- Carries one edge of a folding chair's cloth seat. Two per chair, 10,000 a year, outdoors.
- The cloth is 356 mm wide. Its edge is sewn round a 5 mm rod, 6 mm thick in all, and must be replaceable. A 7.5 mm rubber cord, 16 mm long, is squeezed in beyond each end of the rod, to keep the cloth from sliding out.
- Worst pull is 4.8 N per mm of width. The cloth leaves the rail upward and then turns about 75° over its edge.
- Two braces, each 30 × 12 mm at the end, are welded to one flat face, 376 mm apart.
- Datum: front face of the front legs. The braces centre at 10.7 and 386.7 back in one frame, 24.3 and 400.3 in the other. One part should serve both.
- Back posts start at 412 back, and the rail must rise past them.

A constant section holds the cloth anywhere along its length, so this is a 6061-T6 extrusion, sawn to 416 mm. It ends at 408 mm, 4 mm ahead of the posts, and reaches past the braces of either frame.

The outside is 12 × 30 mm, to match the braces' ends. A 6.8 mm keyhole takes the 6 mm loop, which slides in from an end. The 2.7 mm slit passes two layers of cloth but not the rod. Its lips are R2, since the cloth bears on one of them: 4.8 / 2 is 2.4 MPa, where a sharp edge would cut.

Below the keyhole, two chambers save weight and leave a cross wall between the faces. The pull bends the rail mostly across its 12 mm thickness: 4.8 × 376² / 8 = 85 N·m over about 590 mm³ gives 144 MPa, under the 240 MPa yield.

CAD program (CadQuery, mm):

```python
"""Rail. Its z points to the front, and starts at mid-length, 200 mm behind the front face of the front legs."""

import cadquery as cq

EDGE_R = 0.5
BAR_W, BAR_T, BAR_R = 30, 12, 1.5
SKIN = 1.8  # walls round the chambers
RAIL_L = 416
KEYHOLE, KEYHOLE_AT, SLIT, LIP_R = 6.8, 9, 2.7, 2
CORE_T = BAR_T - 2 * SKIN


def rail_body():
    """A keyhole for the seat's loop, over two chambers."""
    chamber = (BAR_W / 2 + KEYHOLE_AT - KEYHOLE / 2 - 3 * SKIN) / 2
    keyhole = cq.Workplane("XY", origin=(0, KEYHOLE_AT, 0))
    body = (
        cq.Workplane("XY")
        .box(BAR_T, BAR_W, RAIL_L)
        .edges("|Z")
        .fillet(BAR_R)
        .cut(keyhole.cylinder(RAIL_L, KEYHOLE / 2))
        .cut(keyhole.box(SLIT, BAR_W, RAIL_L, centered=(True, False, True)))
    )
    top = BAR_W / 2
    # the slit's neck, and its lips, which the loaded seat wraps
    for low, high, radius in ((KEYHOLE_AT, top - 1, EDGE_R), (top - 1, top + 1, LIP_R)):
        body = (
            body.edges("|Z")
            .edges(cq.selectors.BoxSelector((-SLIT, low, -1), (SLIT, high, 1)))
            .fillet(radius)
        )
    chambers = (
        cq.Workplane("XY")
        .pushPoints([(0, -BAR_W / 2 + SKIN + chamber / 2 + k * (chamber + SKIN)) for k in range(2)])
        .box(CORE_T, chamber, RAIL_L)
        .edges("|Z")
        .fillet(2.5)
    )
    return body.cut(chambers)


result = rail_body()
```
